Behind the front window of a circuit breaker, a swinging flag must show red while the contacts are closed and be out of sight while they are open. It turns on a 2.4 mm post, 5.1 high above the case wall; from that axle the window's inner face is 9.95 forward, and its opening runs from 2.6 to 6.1 to one side and from 4.5 to 10.5 above the wall. A 2.6 mm round knob, 0.2 to 2.1 above the wall, drives it: at a radius of 7.4 to 8.0 from the axle, the knob moves from 43° off the forward direction, on the window's side, to 71° as the contacts close. The cover can hold the flag down from 12.2 above the wall, the only load is friction in a warm case, and the yearly need is 2,000,000.

Red has to fill a 3.5 wide opening in one position and vanish in the other, with only 27° of swing. So the colour sits far out, on a curved blade of 9.4 outer radius, where 27° moves it about 4.5 mm. It passes 0.55 or more behind the window.

The blade spans 24°, about 3.9 wide. When open its edge is at 9.4 × sin 15° ≈ 2.4, just short of the opening at 2.6. When closed it covers from about 3.0 to 6.3, nearly the whole opening.

It rises from 2.1 to 12 above the wall, past both ends of the window, and stops 0.2 under the cover, which keeps the flag on its post.

The knob runs in a fork with a 2.8 slot, open at the end, since its radius changes by 0.5. Fork and blade root share one plate 1.9 thick.

The load is only friction, so unfilled flame-retardant polyamide is enough, injection-moulded in red.

The part in OpenSCAD (millimetres):

```openscad
// Flag, as it stands with the contacts open. The origin is on its axle, 1.5 below
// the face of the case wall from which heights are given (that face is z = WALL);
// forward is -X and the window's side is +Y.

$fn = 180;

WALL = 1.5;
DRAFT = 0.5;
PLAY = 0.2;
BOSS_D = 4.8;
POST_D = 2.4;
AXLE_TOP = 11.5;

function polar(radius, angle) = radius * [cos(angle), sin(angle)];
function bearing(vector) = atan2(vector.y, vector.x);

SIGNAL = [-59, 12.3];
FLAG = [-51.5, 0.8];
KNOB = polar(6.3, -74);
// of the flag
BLADE = [8.1, 9.4];
BLADE_TOP = 13.5;
FLAG_HUB = 6;
LOW_Z = [1.7, 3.6];

low = LOW_Z[0];
top = LOW_Z[1];
eps = 0.01;

// A profile of radius and height, turned from one angle to another.
module sector(start, end) {
    rotate([0, 0, start])
        rotate_extrude(angle = end - start)
            children();
}

// A round prism from one height to another, narrowing by the draft.
module prism(diameter, root, tip) {
    translate([0, 0, root])
        cylinder(h = tip - root, r1 = diameter / 2,
                 r2 = diameter / 2 - (tip - root) * tan(DRAFT));
}

// The bore that runs on one of the base's drafted axles.
module socket(axle) {
    prism(axle + PLAY, WALL, AXLE_TOP);
}

// A forked arm along an angle; its slot is open at the tip.
module fork(angle, length, slot, root) {
    half = slot / 2 + 1.2;
    rotate(angle)
        difference() {
            offset(r = 0.5) offset(delta = -0.5)
                polygon([[0, -1.8], [length, -half], [length, half], [0, 1.8]]);
            hull()
                for (x = [root, length + 2])
                    translate([x, 0]) circle(d = slot);
        }
}

// The upright blade and its foot, with draft on all sides of the blade.
module blade(start, end) {
    inset = (BLADE_TOP - top) * tan(DRAFT);
    difference() {
        sector(start, end)
            polygon([
                [2, low], [BLADE[1], low], [BLADE[1], top],
                [BLADE[1] - inset, BLADE_TOP], [BLADE[0] + inset, BLADE_TOP],
                [BLADE[0], top], [2, top]
            ]);
        // drafted ends
        rotate([0, 0, start])
            translate([0, 0, top])
                rotate([-DRAFT, 0, 0])
                    translate([BLADE[0] - 1, -1, 0])
                        cube([BLADE[1] - BLADE[0] + 2, 1, BLADE_TOP - top + 1]);
        rotate([0, 0, end])
            translate([0, 0, top])
                rotate([DRAFT, 0, 0])
                    translate([BLADE[0] - 1, 0, 0])
                        cube([BLADE[1] - BLADE[0] + 2, 1, BLADE_TOP - top + 1]);
    }
}

difference() {
    union() {
        translate([0, 0, low])
            linear_extrude(top - low) {
                circle(2.5);
                fork(bearing(SIGNAL + KNOB - FLAG), 8.7, 2.8, 7);
            }
        sector(180, 225)
            translate([2, low]) square([7.5 - 2, top - low]);
        blade(165, 189);
        prism(BOSS_D + 2 * eps * tan(DRAFT), top - eps, FLAG_HUB);
    }
    socket(POST_D);
}
```
